All outside connections of a robot arm enter through one removable plate on its base. Origin at the plate's centre, x across, y down; mm.

- Base face: 86 wide, from y = −48 to 52, with a 60 × 72 window.
- Base threads: M4 at x = ±36, y = −37, 0 and 37.
- Between them lies a 1.5 rubber gasket, 3.5 wide with an eye of 11 round each screw, squeezed to 1.2; up to 0.8 kN a screw.
- Controller socket at (12, 0): body 24 × 46, flange 34 × 66, M3 screws on 24 × 57.
- Signal socket, M16 × 1.5 thread, at (−18, 23).
- Air unions, G1/4 thread, at (−18, 0) and (−18, −22).
- An M4 earth screw inside, at (12, −29).
- IP67; fitters remove the plate to change a battery.
- 3,000 a year.

The plate has to stay flat enough to squeeze rubber between screws up to 72 mm apart, and it has to carry threads for the sockets. I use 5 mm 5052 sheet, 84 × 92 mm with 10 mm corners. Every feature goes straight through, so laser cutting gives the whole outline and the openings. Drilling, tapping and paint follow. The threads are masked from the paint, and so is a 10 mm spot round the earth hole on the inside, because the earth lug needs bare metal.

The thickness gives the G1/4 unions 5 / 1.337 = 3.7 turns of thread and the M16 socket 3.3. The sockets screw into the plate itself, with no loose nuts behind it to hold while it hangs on its cables.

The earth hole lies under the controller socket's flange. The flange's gasket closes it, so a through thread causes no leak. The socket's four M3 threads go through too, and water could creep in under the screw heads and along them, so these screws are set in liquid gasket. The six mounting holes are 4.5 mm, which lets the plate settle on its gasket without binding.

CAD program (FreeCAD, mm):

```python
"""Connector plate."""

import FreeCAD as App
import Part
from FreeCAD import Vector

SIDES = (-1, 1)
AIR_D = 13.157  # pipe thread G1/4, of the air unions
CLEAR = {3: 3.4, 4: 4.5, 5: 5.5, 6: 6.6, 8: 9, 10: 12}
PANEL_W = 84
PANEL_H = 92
PANEL_R = 10
PANEL_T = 5
PANEL_SCREWS = [(y * 36, z) for y in SIDES for z in (-37, 0, 37)]
PLUG_AT = (12, 0)
PLUG_CUTOUT = (24, 46)
PLUG_SCREWS = (24, 57)
USER_AT, AIR_AT, PORT_D = (-18, 23), [(-18, 0), (-18, -22)], 16  # user socket and air inlets
PANEL_EARTH = (12, -29)  # under the socket's flange, which seals its hole


def rounded(width, height, radius, thickness, x=0, y=0):
    """A block with round corners, centred on x, y."""
    box = Part.makeBox(width, height, thickness, Vector(x - width / 2, y - height / 2, 0))
    return box.makeFillet(radius, [e for e in box.Edges if e.BoundBox.ZLength > thickness / 2])


def plate(outline, thickness, *openings):
    """A flat plate; an opening is a diameter and its places."""
    tools = [Part.makeCylinder(d / 2, thickness, Vector(x, y, 0)) for d, places in openings for x, y in places]
    return rounded(*outline, thickness).cut(tools)


PLUG_TAPS = [(PLUG_AT[0] + a * PLUG_SCREWS[0] / 2, PLUG_AT[1] + b * PLUG_SCREWS[1] / 2) for a in SIDES for b in SIDES]
PANEL_TAPS = [(3, PLUG_TAPS), (4, [PANEL_EARTH]), (PORT_D, [USER_AT]), (AIR_D, AIR_AT)]

part = plate((PANEL_W, PANEL_H, PANEL_R), PANEL_T, (CLEAR[4], PANEL_SCREWS), *PANEL_TAPS)
part = part.cut(rounded(*PLUG_CUTOUT, 3, PANEL_T, *PLUG_AT))

result = part
Part.show(result)
```
